- Rocker that turns a downward push from a folding arm into an upward push on a compass's rubber diaphragm.
- Datum: its own axis; x toward the diaphragm, z up.
- Bearings: two open slots, 2.2 mm wide, between y = ±2.8 and ±4.7. A lane 5.3 mm wide runs between them, with its floor at z = −1.6.
- Diaphragm: underside at z = 1.6, centre at x = 12.4. Push it up 1.2 mm, over a spot 3.2 mm wide to match the pin head above.
- Arm: a tongue 3.2 mm wide comes down at x = −12.8 to −11.6. It should meet the lever at z = 5.2 and go 1.1 mm further.
- Allow 10 N at the diaphragm, which also returns the lever.
- Mud and water, −45 to +70 °C; no lubrication. 100,000 a year.

Both arms must be about equal, since 1.1 mm in gives 1.2 mm out. The lever is one moulding in glass-filled nylon, PA6-GF30, which doesn't corrode and runs dry in its slots. Everything draws along the axis without undercuts.

Its trunnions are 2 mm thick and 8.6 mm over their ends, and the body is 5 mm wide to pass the lane. The nose is a round button of 3.2 mm with edges rounded by 0.5 mm, so it doesn't cut the rubber. At rest it fills the height from floor to diaphragm, which also stops the lever from rattling.

The tail climbs to z = 5.2, where the tongue arrives, and is 12.6 mm long. Its weakest place is just behind the axis, about 2 mm thick: 10 N × 9.7 mm / 3.2 mm³ = 30 MPa, which the material bears wet and warm.

The part in OpenSCAD (millimetres):

```openscad
// Lock lever.

$fn = 96;

ROOT_R = 0.5;
PLATE_T = 2;
BEARER_R = 18.4;
BOOT_Z = 5.2;
LEVER_X = -BEARER_R;
LEVER_Z = 3.6;
LEVER_W = 5;
LEVER_H = 2.6;
LEVER_TAIL = 12.6;
TAIL_H = 5.2;
TRUNNION_D = 2;
TRUNNION_L = 8.6;
LIFT_X = -6;
LIFT_HEAD = 3.2;

// Its nose is a round button as wide as the lift pin's head; at rest it stands on the bottom plate
nose = LIFT_X - LEVER_X;

module button() {
    height = BOOT_Z - PLATE_T;
    translate([nose, 0, PLATE_T - LEVER_Z])
        rotate_extrude()
            intersection() {
                offset(r = ROOT_R)
                    offset(delta = -ROOT_R)
                        translate([-LIFT_HEAD / 2, 0])
                            square([LIFT_HEAD, height]);
                square([LIFT_HEAD, height]);
            }
}

module arm() {
    rotate([90, 0, 0])
        linear_extrude(LEVER_W, center = true)
            polygon([
                [nose, 0.3],
                [0, LEVER_H / 2],
                [-2.5, LEVER_H / 2],
                [-10, TAIL_H],
                [-LEVER_TAIL, TAIL_H],
                [-LEVER_TAIL, TAIL_H - LEVER_H],
                [-1, -LEVER_H / 2],
                [nose, -LEVER_H / 2]
            ]);
}

module trunnion() {
    rotate([90, 0, 0])
        cylinder(d = TRUNNION_D, h = TRUNNION_L, center = true);
}

module lever() {
    union() {
        button();
        arm();
        trunnion();
    }
}

lever();
```
